An idler wheel of ABS on a small tracked robot has to run freely on a fixed stub axle. The only fastener is an M4 screw, which passes through wheel and axle into a sheet bracket with a slot 4.5 high. Measured from the bracket's outer face, the middle of the wheel lies at 32.2. Its bore is 6.2 and 10.6 long, with a 0.3 chamfer at each end, and opens on both sides into recesses about 9.8 wide. An M4 washer of 9 mm closes the outer end. The wheel turns at up to 167 rpm in indoor dust and carries 17 N. Two go in each robot, 6,000 a year.

A bare M4 thread would file the ABS bore, so the wheel needs a smooth journal, and the screw needs something solid to clamp. One turned aluminium sleeve does both.

The journal is 5.95 in diameter, 0.25 under the bore, so that dust doesn't bind it. It is 11 long. With the screw tight against the washer, the wheel keeps 0.4 of end play.

Inboard the sleeve steps up to 8 mm for the remaining 26.7. The step stops the wheel outside the bore's chamfer, which reaches 6.8, and still leaves the 9.8 recess free to turn round it. At the bracket, 8 mm spans the slot above and below. The load bends it there by 17 x 32.2 = 547 N mm, only 12 MPa with the 4.2 bore taken off.

The total length is 37.7. A 0.3 chamfer on the outer end helps the wheel on.

The part in FreeCAD (millimetres):

```python
"""Axle sleeve. The axle screw clamps it to the bracket, and the idler runs on its journal."""

import FreeCAD as App
import Part
from FreeCAD import Vector

track_edge = 82.2
idler_half = 14.3
idler_inset = 2
idler_recess = 9
idler_play = 0.2
sleeve_d, journal_d, sleeve_bore = 8, 5.95, 4.2
bracket_thick = 1.9
gearbox_x = 22.5
gearbox_width = 18.6
gearbox_face = gearbox_x + gearbox_width / 2
bracket_face = gearbox_face + bracket_thick
idler_mid_x = track_edge - idler_inset - idler_half
journal_length = 2 * (idler_half - idler_recess + idler_play)
sleeve_length = idler_mid_x + journal_length / 2 - bracket_face

shoulder = sleeve_length - journal_length
sleeve = Part.makeCylinder(sleeve_d / 2, shoulder)
journal = Part.makeCylinder(journal_d / 2, journal_length, Vector(0, 0, shoulder))
sleeve = sleeve.fuse(journal).removeSplitter()
sleeve = sleeve.makeChamfer(0.3, [e for e in sleeve.Edges if abs(e.CenterOfMass.z - sleeve_length) < 0.01])
sleeve = sleeve.cut(Part.makeCylinder(sleeve_bore / 2, sleeve_length))

result = sleeve
Part.show(result)
```
